A robotic mower's bumper must also feel posts that would catch the front corner of its deck. The left wing extends the bumper back and down for this.

Datum: the front one of two screw bosses, at the underside of the bumper's band; x outward, y rearward, z up.
- The bosses, at (0, 0) and (-7, 24), take 4.2 mm thread-forming screws from below.
- The band is 22 mm high. Its side runs from (12, -11) to (5, 41), and steps out to x = 21 ahead of y = -11. Its rear edge runs on from (5, 41) to (-64, 24).
- The deck's front corner is at (27, 91), its top at z = -64. A post taller than that must meet the wing first.
- The bumper moves back by 8 mm and swings by 3.5 degrees each way about an upright axis at (-194, -25). It also rocks by 4 degrees each way about a lengthwise axis at x = -194, z = -12.5. The wing must not touch the deck.
- A caster sweeps a radius of 72 mm about (-60, -29), below z = -35.
- Load: 60 N sideways at the rear end.
- Outdoors, 3,000 a year.

The wing has to reach far from two screws that stand close together, so the band must help to hold it. I mould it in ASA for the weather.

A 3 mm floor lies under the band and takes the screws. From it rises a U-shaped rail, which runs back along the outside, across at y = 96 and forward again to the band's rear edge. Its two ends close on the band within about 0.6 mm. Under a side load one or the other bears on it and relieves the screws. The rail is cored from below under a 3 mm roof, which keeps it stiff without thick plastic.

A flap hangs from the outer rail to z = -81, 17 mm below the deck's top, so a tall post meets it first, however the bumper rocks. It thins downward from 3.6 mm, for draft, and two ribs back it. Its lower part ends at y = 54. Shift and swing together bring it back by 8 + 13 = 21 mm, which leaves 16 mm to the deck. Its inner face stays about 18 mm outside the caster's sweep.

Rocking lowers or lifts the flap by 15 mm. Lowered, the wing still clears the deck: the flap's lower part stands ahead of it, and the rest 28 mm above it. Lifted, the flap still ends at z = -66, just below the deck's top. A flap that ends there with the bumper level rises to z = -51, and a post up to 13 mm taller than the deck's top slips under it and catches the corner.

The part in CadQuery (millimetres):

```python
"""Wing left. The brief's datum lies at (194, -367, 151.5) here; the axes point the same way."""

import math
import cadquery as cq

WALL = 3
DRAFT = 0.6  # degrees, on the core, the flap and its ribs
SMALL_COVE = WALL / 4
CLEAR = 4.6
BAND_Z = 151.5
SKIN = 3
WING = [(206.6, -378, 0.6), (216, -378, 1), (220.6, -369, 6), (220.6, -271, 7), (171, -271, 7), (171, -317, 14), (160, -335.1, 0.6), (181, -329.9, 0.6), (181, -283, 1), (209.8, -283, 1), (209.8, -365, 2)]
WING_CORE = [(210.2, -375.3, 0.8), (214.4, -375.3, 1), (216.5, -369, 4), (216.5, -274, 3), (174, -274, 3), (174, -316.5, 10), (166, -330.6, 0.6), (178.2, -327.6, 1), (178.2, -280.2, 2), (212.5, -280.2, 2), (212.5, -365, 4)]
WING_FLOOR = [(184, -376, 3), (211, -376, 0), (211, -282, 0), (180, -282, 0), (180, -334, 0)]
WING_Z, WING_TOP, WING_SCREWS = BAND_Z - WALL, 172.5, [(194, -367), (187, -343)]
FLAP, FLAP_X = [(-364, WING_Z + 1, 0), (-356, 70, 7), (-315, 70, 7), (-313, 131, 12), (-287, 131, 1), (-286, WING_Z + 1, 0)], 218.3  # ends below the deck's top even when rocked up


def tan(angle):
    return math.tan(math.radians(angle))


def oblong(x, y, width, length, radius):
    return [(x + a * width / 2, y + b * length / 2, radius) for a, b in ((-1, -1), (1, -1), (1, 1), (-1, 1))]


def turns(corners):
    """Each corner of an outline with its radius, and the directions into and out of it."""
    points = [cq.Vector(x, y, 0) for x, y, _ in corners]
    return [(p, c[2], (p - points[k - 1]).normalized(), (points[(k + 1) % len(points)] - p).normalized()) for k, (p, c) in enumerate(zip(points, corners))]


def inset(corners, by):
    """The outline (anticlockwise) moved inward."""
    moved = []
    for point, radius, into, out in turns(corners):
        point = point + cq.Vector(-into.y - out.y, into.x + out.x, 0) * (by / (1 + into.dot(out)))
        moved.append((point.x, point.y, radius and max(radius - math.copysign(1, into.cross(out).z) * by, 0.4)))
    return moved


def eased(corners, least):
    """The outline (anticlockwise) with no proud corner tighter than this radius."""
    return [(point.x, point.y, radius and max(radius, least * (into.cross(out).z > 0))) for point, radius, into, out in turns(corners)]


def edges_of(corners, z=0):
    """The straights and arcs of an outline, each as its points and an arc's centre."""
    bends, up = [], cq.Vector(0, 0, z)
    for point, radius, into, out in turns(corners):
        half = math.acos(min(into.dot(out), 1)) / 2
        reach, inward = radius * math.tan(half), (out - into).normalized()
        centre = point + up + inward * (radius / math.cos(half))
        bends.append(([point + up - into * reach, centre - inward * radius, point + up + out * reach], centre if radius else None))
    runs = [([a[0][2], b[0][0]], None) for a, b in zip(bends, bends[1:] + bends[:1])]
    return [edge for bend, run in zip(bends, runs) for edge in ([bend, run] if bend[1] is not None else [run])]


def curve(points):
    return cq.Edge.makeLine(*points) if len(points) == 2 else cq.Edge.makeThreePointArc(*points)


def outline(corners, z=0):
    return cq.Face.makeFromWires(cq.Wire.assembleEdges([curve(points) for points, _ in edges_of(corners, z)]))


def quad(*points):
    return cq.Face.makeFromWires(cq.Wire.makePolygon(points, close=True))


def lofted(*levels):
    """A solid through outlines at several heights: (corners, z), ..."""
    faces, rings = [outline(*levels[0]), outline(*levels[-1])], [edges_of(*level) for level in levels]
    for low, high in zip(rings, rings[1:]):
        for (a, centre), (b, above) in zip(low, high):
            if centre is None and (a[1] - a[0]).normalized().cross((b[1] - b[0]).normalized()).Length < 1e-9:
                faces.append(quad(a[0], a[1], b[1], b[0]))
            elif centre is not None and math.hypot(centre.x - above.x, centre.y - above.y) < 1e-8:
                # the round side of a wedge about the corner's axis
                sweep = (a[0] - centre).cross(a[1] - centre).normalized()
                angle = math.degrees((a[0] - centre).getAngle(a[2] - centre))
                wedge = cq.Solid.revolve(quad(centre, a[0], b[0], above), angle, centre, centre + sweep)
                faces.append(next(face for face in wedge.Faces() if face.geomType() in ("CYLINDER", "CONE")))
            else:
                faces.append(cq.Face.makeRuledSurface(curve(a), curve(b)))
    return cq.Solid.makeSolid(cq.Shell.makeShell(faces)).fix()


def drafted(corners, *steps):
    """An outline extruded with draft and chamfers: (z, inset), ..."""
    return lofted(*[(inset(corners, by), z) for z, by in steps])


def tapered(corners, root, tip, draft=DRAFT):
    return drafted(corners, (root, 0), (tip, abs(tip - root) * tan(draft)))


# the wing's block and floor, with a cove where the floor meets the walls
wing = (
    cq.Workplane(obj=drafted(WING, (WING_Z, 0), (WING_TOP - 1, 0.4), (WING_TOP, 1.2)))
    .union(cq.Workplane(obj=tapered(WING_FLOOR, WING_Z, BAND_Z, 2)))
    .edges()
    .filter(lambda e: abs(e.Center().z - BAND_Z) < 0.01 and (e.Center().y > -331 or e.Center().x > 207))
    .fillet(SMALL_COVE)
)

# the hollow, open below, with the edges of its top rounded
core = (
    cq.Workplane(obj=tapered(eased(WING_CORE, 1.2), WING_Z - 1, WING_TOP - SKIN))
    .faces(">Z")
    .edges()
    .fillet(SMALL_COVE)
)
wing = wing.cut(core)

# the flap: an outline (y, z), extruded along x, thinning downward
flap = cq.Workplane(
    obj=drafted(FLAP, (FLAP_X - 3, 0), (FLAP_X + 3, 0)).moved(cq.Location(cq.Plane.named("YZ")))
).intersect(cq.Workplane(obj=tapered(oblong(FLAP_X, -325, 3.6, 110, 0), WING_Z + 1, 65)))
wing = wing.union(flap)

# the flap's ribs
for y in (-348, -322):
    wing = wing.union(cq.Workplane(obj=tapered(oblong(FLAP_X - 3, y, 8, 3, 0), WING_TOP - 2, 75)))

# screw holes through the floor
screws = (
    cq.Workplane("XY", origin=(0, 0, WING_Z - 1))
    .pushPoints(WING_SCREWS)
    .circle(CLEAR / 2)
    .extrude(WALL + 2)
)

result = wing.cut(screws)
```
